This housing ends a robot's forearm and holds a tilting head, 88 mm to each side of centre and 92 mm at its round collar, 104 to 150 mm from the tilt axis, which swings ±120° with up to 2,600 N m in oil mist and washdown; 150 a year. From the crossing of roll and tilt axes, x runs back along the forearm and y along the tilt axis: the forearm flange (130 mm spigot, twelve M8 on 181 mm, two 10 mm dowels on 152 mm) is at x 475, a reducer (172 mm body, 204 mm flange, twelve M8 on 190 mm) seats at y 132, and a 70 × 100 × 16 mm bearing at y −114. A motor, 110 mm square and 170 mm long with a 95 mm pilot, seats at x 282, y 106, facing +y; its idler gear's 30 mm axle stands at x 166, y 145. The head's top sweeps 166 mm, 20 mm rubber stops need backing at x 200, and cables enter through the flange and leave below by an M40 × 1.5 gland at x 365. Two more cables run to the head through the bearing; the clip for their plugs takes two M5, 62 mm apart, at x 150, y −114.

The head needs a bearing on each side, in line with the other, with a motor and a gear train close by. I cast fork, motor box and gear room as one ductile iron piece. A core forms the space between the cheeks, and the seats are milled from both sides and at the neck.

The cheeks stand 94 mm from the middle, 6 mm clear of the head's sides but only 2 mm clear of its collar. Both faces are as cast and may each stray by 1 mm, so the cheeks must be gauged before the head goes in, and ground back where the collar has less than 1 mm. The reducer's side has a 38 mm floor, because it takes the drive torque: 2,600 / (12 × 0.095) = 2.3 kN of friction at each screw. The other side, which only carries the bearing, needs 20 mm. Four clamping holes and the calibration hole, 8 mm each, run through it into the cable room and would let the washdown in, so I shut all five with push-in sealing plugs, pressed in flush from the cable room. The calibration hole's plug is drawn out for the pin, and a new one pressed in afterwards.

Behind the head a 20 mm wall at x 200 backs the rubber stops. The box behind it has walls of about 17 mm. The motor goes in through a 122 mm square opening on the bearing's side, which also serves as cable room. The ledge left beside the opening is 9 to 15 mm thick, which casts well in ductile iron. The gears lie in a room on the other side. Both rooms have flat milled rims, at y 160 and −128, for screwed covers.

The part in CadQuery (millimetres):

```python
"""Wrist housing."""

import math
import cadquery as cq

FOREARM = 1497
DRAFT, STOCK = 1.5, 4  # castings: degrees, and machining stock
PITCH = {5: 0.8, 6: 1, 8: 1.25}
HEAVY_GRIP = 0.03
DRILL_POINT = 0.3  # of the diameter, at 118 degrees
X, Y, Z = cq.Vector(1, 0, 0), cq.Vector(0, 1, 0), cq.Vector(0, 0, 1)


def polar(r, angle):
    return r * math.cos(math.radians(angle)), r * math.sin(math.radians(angle))


def rounded(corners):
    """A wire through corners (u, v) or (u, v, radius)."""
    points, bends = [cq.Vector(*c[:2]) for c in corners], []
    for k, (p, c) in enumerate(zip(points, corners)):
        if len(c) == 2:
            bends.append((p,))
            continue
        a, b = (points[k - 1] - p).normalized(), (points[(k + 1) % len(points)] - p).normalized()
        r, half = c[2], a.getAngle(b) / 2
        bends.append((p + a * (r / math.tan(half)), p + (a + b).normalized() * (r / math.sin(half) - r), p + b * (r / math.tan(half))))
    return joined(bends)


def belted(circles):
    """The wire of a belt, anticlockwise, round circles (u, v, radius)."""
    def normal(a, b):
        return math.degrees(math.atan2(b[1] - a[1], b[0] - a[0]) - math.acos((a[2] - b[2]) / math.dist(a[:2], b[:2])))
    bends = []
    for k, c in enumerate(circles):
        start, end = normal(circles[k - 1], c), normal(c, circles[(k + 1) % len(circles)])
        sweep = (end - start) % 360
        bends.append(tuple(cq.Vector(*c[:2]) + cq.Vector(*polar(c[2], start + sweep * t)) for t in (0, 0.5, 1)))
    return joined(bends)


def joined(bends):
    edges = []
    for bend, after in zip(bends, bends[1:] + bends[:1]):
        if len(bend) == 3:
            edges.append(cq.Edge.makeThreePointArc(*bend))
        edges.append(cq.Edge.makeLine(bend[-1], after[0]))
    return cq.Wire.assembleEdges(edges)


def facing(point, way):
    """The place whose z axis points along way."""
    return cq.Location(cq.Plane(point, Y if abs(way.x) > 0.9 else X, way))


def slab(wire, point, way, height, draft=0):
    """The outline extruded from point along way, narrowing by the draft."""
    solid = cq.Workplane("XY").add(wire).toPending().extrude(height, taper=draft).val()
    return cq.Workplane(obj=solid.moved(facing(point, way)))


def turned(profile, way, points=((0, 0, 0),)):
    """The half section (r, z) revolved, at each point, with its z axis along way."""
    solid = cq.Workplane("XZ").polyline(profile).close().revolve(360, (0, 0, 0), (0, 1, 0)).val()
    return cq.Workplane("XY").newObject([solid.moved(facing(p, way)) for p in points])


def lofted(rows, wall=0):
    """A body through rows (s, a0, a1, b0, b1, r0, r1): at x = s it spans a0 to a1 along z and b0 to b1 along -y, with corner radii r0 at a0 and r1 at a1, drafted from b = 0."""
    wires, lean = [], math.tan(math.radians(DRAFT))
    for s, a0, a1, b0, b1, r0, r1 in rows:
        a0, a1, b0, b1, r0, r1 = a0 + wall, a1 - wall, b0 + wall, b1 - wall, max(r0 - wall, 10), max(r1 - wall, 10)
        corners = [(a0, 0), (a0 - b0 * lean, b0, r0), (a1 + b0 * lean, b0, r1), (a1, 0), (a1 - b1 * lean, b1, r1), (a0 + b1 * lean, b1, r0)]
        wires.append(rounded(corners).moved(cq.Location(cq.Plane((s, 0, 0), Z, X))))
    return cq.Workplane(obj=cq.Solid.makeLoft(wires))


def spots(axis, level, points):
    """Points (u, v) on the plane across x, y or z at that level."""
    return [{"x": (level, u, v), "y": (u, level, v), "z": (u, v, level)}[axis] for u, v in points]


def ring(r, count, start=0, centre=(0, 0)):
    return [(centre[0] + u, centre[1] + v) for u, v in (polar(r, start + 360 * k / count) for k in range(count))]


def grid(us, vs):
    return [(u, v) for u in us for v in vs]


def along(wire, count, start=0):
    return [(round(p.x, 1), round(p.y, 1)) for p in (wire.positionAt((k + start) / count) for k in range(count))]


def through(points, way, d, depth):
    """Through holes whose mouths look along way."""
    return turned([(0, 1), (d / 2, 1), (d / 2, -depth - 1), (0, -depth - 1)], way, points)


def tapped(points, way, m, depth, fine=0):
    """Blind threaded holes whose mouths look along way."""
    pitch = fine or PITCH[m]
    d, drilled = round(m - pitch + 0.001, 1), depth + 3 * pitch
    return turned([(0, 1), (m / 2, 1), (m / 2, -depth), (d / 2, -depth), (d / 2, -drilled), (0, -drilled - DRILL_POINT * d)], way, points)


NECK = -1022
ARM_SPIGOT = 130
NECK_RING = ring(90.5, 12, 15)
FLANGE_DOWEL_SPOTS = ring(76, 2)  # two dowels clock the forearm flange, and bear 4500 N m; its screws of 12.9 hold 3100 by friction
WRIST_NECK = FOREARM + NECK
WRIST_WALL = 200
FORK_GAP = 94
GEAR_FLOOR, FAR_RIM, NEAR_FLOOR, NEAR_RIM, MOTOR_5_SEAT = 132, 160, -114, -128, 106
BEND_MODULE = 2
BEND_TEETH = (74, 92, 24)
IDLER_5_BOSS = 145
IDLER_5_BORE = 30
IDLER_5 = BEND_MODULE * (BEND_TEETH[0] + BEND_TEETH[1]) / 2
MOTOR_5 = IDLER_5 + BEND_MODULE * (BEND_TEETH[1] + BEND_TEETH[2]) / 2
MOTOR_5_PILOT, MOTOR_5_CIRCLE = 95, 130
BEND_BODY = 172
BEND_RING = ring(95, 12, 15)
ZERO_5 = 68
TRUNNION_SEAT, TRUNNION_WIDTH = 100 - HEAVY_GRIP, 16  # ball bearing 61914-2RS/C3, 70 x 100 x 16
WRIST_ROWS = [(WRIST_WALL, -110, 110, -128, 118, 26, 26), (270, -115, 115, -128, 120, 30, 30), (335, -113, 113, -126, 120, 44, 44), (380, -102, 102, -112, 108, 68, 68), (420, -92, 92, -96, 95, 83, 83), (445, -90, 90, -92, 92, 84, 84)]  # along the forearm; below, above; gear side, bearing side (measured along -y); corner radii


def far_outline(less=0):
    return belted([(0, 0, 122 - less), (175, 0, 118 - less), (300, 0, 66 - less), (175, 0, 118 - less)])


def near_outline(less=0):
    return belted([(-12, 0, 98 - less), (328, -50, 38 - less), (328, 50, 38 - less)])


FAR_SPOTS, NEAR_SPOTS = along(far_outline(9), 12, 0.3), along(near_outline(9), 8, 0.3)
WRIST_DAMPER_Z = (-68, 68)  # the head meets one of these rubber stops just past each end of its swing
CLAMP_SPOTS = grid((118, 176), (-58, 58))  # push-in plugs shut the cable room's four, and the calibration hole
WRIST_WAY = (365, -116)
GLAND = 40
LEAD_PLUGS = 150


def wrist_housing_outside():
    return (
        lofted(WRIST_ROWS)
        .union(turned([(0, 400), (84, 400), (97, 432), (100, 445), (100, WRIST_NECK + STOCK), (0, WRIST_NECK + STOCK)], X))
        .union(slab(far_outline(-2), (0, FORK_GAP, 0), Y, FAR_RIM + STOCK - FORK_GAP, DRAFT))
        .union(slab(near_outline(-1), (0, -FORK_GAP, 0), -Y, STOCK - NEAR_RIM - FORK_GAP, DRAFT))
        .union(slab(cq.Wire.makeCircle(32, cq.Vector(0, 0, 0), Z), (WRIST_WAY[0], 0, -80), -Z, -80 - WRIST_WAY[1], 5))
    )


def wrist_housing_core():
    room = cq.Workplane("XY", origin=(WRIST_WALL + 20, -200, -200)).box(205 - WRIST_WALL + 200, MOTOR_5_SEAT - STOCK + 200, 400, centered=False)
    gear_room = slab(far_outline(18), (0, FAR_RIM + 30, 0), -Y, FAR_RIM + 30 - GEAR_FLOOR - STOCK).faces("<Y").edges().fillet(4)
    idler_boss = cq.Workplane("XZ", origin=(IDLER_5, GEAR_FLOOR, 0)).circle(24).extrude(GEAR_FLOOR - IDLER_5_BOSS - STOCK)
    cable_room = slab(near_outline(18), (0, NEAR_RIM - 30, 0), Y, NEAR_FLOOR - NEAR_RIM + 30).faces(">Y").edges().fillet(4)
    motor_way = cq.Workplane("XZ", origin=(MOTOR_5, 0, 0)).rect(122, 122).extrude(10 - NEAR_RIM).edges("|Y").fillet(14)
    return (
        lofted(WRIST_ROWS, 17)
        .intersect(room)
        .union(turned([(0, 380), (60, 380), (60, WRIST_NECK + 50), (0, WRIST_NECK + 50)], X))
        .union(gear_room)
        .cut(idler_boss)
        .union(cable_room)
        .union(motor_way)
        .union(cq.Workplane("XZ", origin=(0, FAR_RIM, 0)).circle(BEND_BODY / 2 - STOCK).extrude(FAR_RIM - FORK_GAP + 10))
        .union(cq.Workplane("XZ", origin=(0, 10 - FORK_GAP, 0)).circle(45).extrude(10 - FORK_GAP - NEAR_RIM))
        .union(cq.Workplane("XZ", origin=(MOTOR_5, FAR_RIM, 0)).circle(MOTOR_5_PILOT / 2 - STOCK).extrude(FAR_RIM - 60))
        .union(cq.Workplane("XY", origin=(WRIST_WAY[0], 0, -140)).circle((GLAND - 10) / 2).extrude(90))
    )


wrist = wrist_housing_outside().cut(wrist_housing_core())

# milled faces and stepped bores, cleared from rise above the face
rise = STOCK + 4
bend, trunnion, spigot, idler = BEND_BODY / 2, TRUNNION_SEAT / 2, ARM_SPIGOT / 2, IDLER_5_BORE / 2
bend_depth = GEAR_FLOOR - FORK_GAP + 2
wrist = (
    wrist
    .cut(turned([(0, rise), (75, rise), (75, 0), (0, 0)], -Y, [(MOTOR_5, MOTOR_5_SEAT, 0)]))
    .cut(cq.Workplane("XY", origin=(122.5, FAR_RIM + rise / 2, 0)).box(525, rise, 280))
    .cut(cq.Workplane("XY", origin=(127.5, NEAR_RIM - rise / 2, 0)).box(515, rise, 240))
    .cut(turned([(0, rise), (103, rise), (103, 0), (bend + 1, 0), (bend, -1), (bend, -bend_depth), (0, -bend_depth)], Y, [(0, GEAR_FLOOR, 0)]))
    .cut(turned([(0, rise), (31, rise), (31, 0), (idler + 1, 0), (idler, -1), (idler, -10), (0, -10)], Y, [(IDLER_5, IDLER_5_BOSS, 0)]))
    .cut(tapped([(IDLER_5, IDLER_5_BOSS - 10, 0)], Y, 20, 26, 1.5))
    .cut(cq.Workplane("XZ", origin=(MOTOR_5, GEAR_FLOOR + STOCK + 2, 0)).circle(MOTOR_5_PILOT / 2).extrude(GEAR_FLOOR - MOTOR_5_SEAT + 12))
    .cut(turned([(0, 2), (trunnion + 1, 2), (trunnion + 1, 0), (trunnion, -1), (trunnion, -TRUNNION_WIDTH - 0.5), (0, -TRUNNION_WIDTH - 0.5)], -Y, [(0, NEAR_FLOOR, 0)]))
    .cut(turned([(0, rise), (110, rise), (110, 0), (spigot + 1, 0), (spigot, -1), (spigot, -7), (0, -7)], X, [(WRIST_NECK, 0, 0)]))
)

# screws, dowels and clamping holes
wrist = (
    wrist
    .cut(tapped(spots("x", WRIST_NECK, NECK_RING), X, 8, 18))
    .cut(turned([(0, 1), (5, 1), (5, -12.5), (0, -12.5 - DRILL_POINT * 10)], X, spots("x", WRIST_NECK, FLANGE_DOWEL_SPOTS)))
    .cut(tapped(spots("y", FAR_RIM, FAR_SPOTS), Y, 6, 14))
    .cut(tapped(spots("y", NEAR_RIM, NEAR_SPOTS), -Y, 6, 14))
    .cut(through(spots("y", GEAR_FLOOR + STOCK, CLAMP_SPOTS), Y, 8, GEAR_FLOOR + STOCK - FORK_GAP))
    .cut(through(spots("y", NEAR_FLOOR, CLAMP_SPOTS), -Y, 8, -NEAR_FLOOR - FORK_GAP))
    .cut(tapped(spots("y", GEAR_FLOOR, BEND_RING), Y, 8, 18))
    .cut(tapped(spots("y", MOTOR_5_SEAT, ring(MOTOR_5_CIRCLE / 2, 4, 45, (MOTOR_5, 0))), -Y, 8, 17))
    .cut(tapped(spots("x", WRIST_WALL, grid((-15, 15), WRIST_DAMPER_Z)), -X, 6, 13))
    .cut(tapped(spots("y", GEAR_FLOOR + STOCK, CLAMP_SPOTS), Y, 10, 11, 1))  # grease plugs shut these holes in the gear room's floor
    .cut(through([(WRIST_WAY[0], 0, WRIST_WAY[1])], -Z, GLAND, 30))
    .cut(tapped([(458, 0, 100)], Z, 8, 10))
    .cut(tapped(spots("y", NEAR_FLOOR, grid((LEAD_PLUGS,), (-31, 31))), -Y, 5, 10))
    # lines up with its fellow in the next link when the axis stands at zero; the calibration pin enters both
    .cut(through([(ZERO_5, NEAR_FLOOR, 0)], -Y, 8, -NEAR_FLOOR - FORK_GAP))
)

result = wrist
```
